- Leads air through the standing water of a robot's waste tank. One pipe brings in air and water from the floor; an identical one leads air out to the fan.
- Datum: the tank's underside, on the pipe's axis; z up.
- Below: a PVC tank connector with a 40.1 mm socket, whose seat is at z -10.
- Above: a PVC bend or a float valve slips 18 mm over the pipe and stands 45 mm above its end. The lid's plate is at z 426.
- On the inlet pipe only: a PVC collar with a 40.1 mm bore, cemented on at z 305 to 317. It carries a debris basket, about 10 N when full, centred 105 mm off the axis.
- Highest water: z 350, where a switch stops the fan; if the switch fails, about z 375, where the float shuts. None may run back down the pipe.
- Air: 18 l/s, fast enough to carry water up. With the float shut, the fan draws 11 kPa.
- Dirty water with detergent. 600 a year.

Both ends meet 40 mm PVC sockets, so stock pressure pipe in the same plastic is the obvious choice. It can be joined with solvent cement, which also seals. Sawing to length is the only work, and needs no tool of its own.

Length is the real decision. The end must stand above water at 350 mm, and below 381 mm to leave room for the fitting under the lid. The pipe ends at 377 mm, 27 mm above the water, which leaves some margin for slopping. If the switch fails, the water rises to about 375 mm before the float shuts, and the end is only 2 mm clear: still water stays out, but slopping may send some back. Lengthening both pipes would not help, as the float rises with the fan's. The fan's pipe must be cut 10 mm shorter instead: its float then shuts at about 365 mm, still 15 mm above the switch's level, and the inlet pipe's end is 12 mm clear. Whether that is enough for slopping, a drive with the switch bridged must show. As drawn, with 10 mm in the connector below the tank, both pipes are cut to 387 mm; the fan's must become 377 mm long.

A 2 mm wall leaves a 36 mm bore. At 18 l/s the air runs at 18 m/s, which carries drops upward. The wall is ample for the load: 11 kPa of vacuum and 3.7 kPa of water outside make only 0.14 MPa in it. The full basket bends the inlet pipe with 1.05 N m, which makes 0.5 MPa; PVC bears about 50.

The part in build123d (millimetres):

```python
"""Standpipe. z = 0 is its foot, 10 mm below the tank's underside; STAND_Z (that underside) and PIPE_TOP are heights above the floor."""

from build123d import *

CUT = Mode.SUBTRACT
STAND_Z = 495
PIPE_D = 40
PIPE_WALL = 2
PIPE_TOP = 872
SOCKET_L = 10


def boss(d, span, places=(Location(),), mode=Mode.ADD):
    """Cylinders between two heights of each place, or of each point (x, y)."""
    places = [p if isinstance(p, Location) else Pos(*p) for p in places]
    add([p * Pos(0, 0, min(span)) * Solid.make_cylinder(d / 2, abs(span[1] - span[0])) for p in places], mode=mode)


def bore(d, span, places=(Location(),)):
    boss(d, span, places, CUT)


PIPE_FOOT = STAND_Z - SOCKET_L
outer = PIPE_D
inner = PIPE_D - 2 * PIPE_WALL
length = PIPE_TOP - PIPE_FOOT

with BuildPart() as p:
    boss(outer, (0, length))
    bore(inner, (0, length))

result = p.part
```
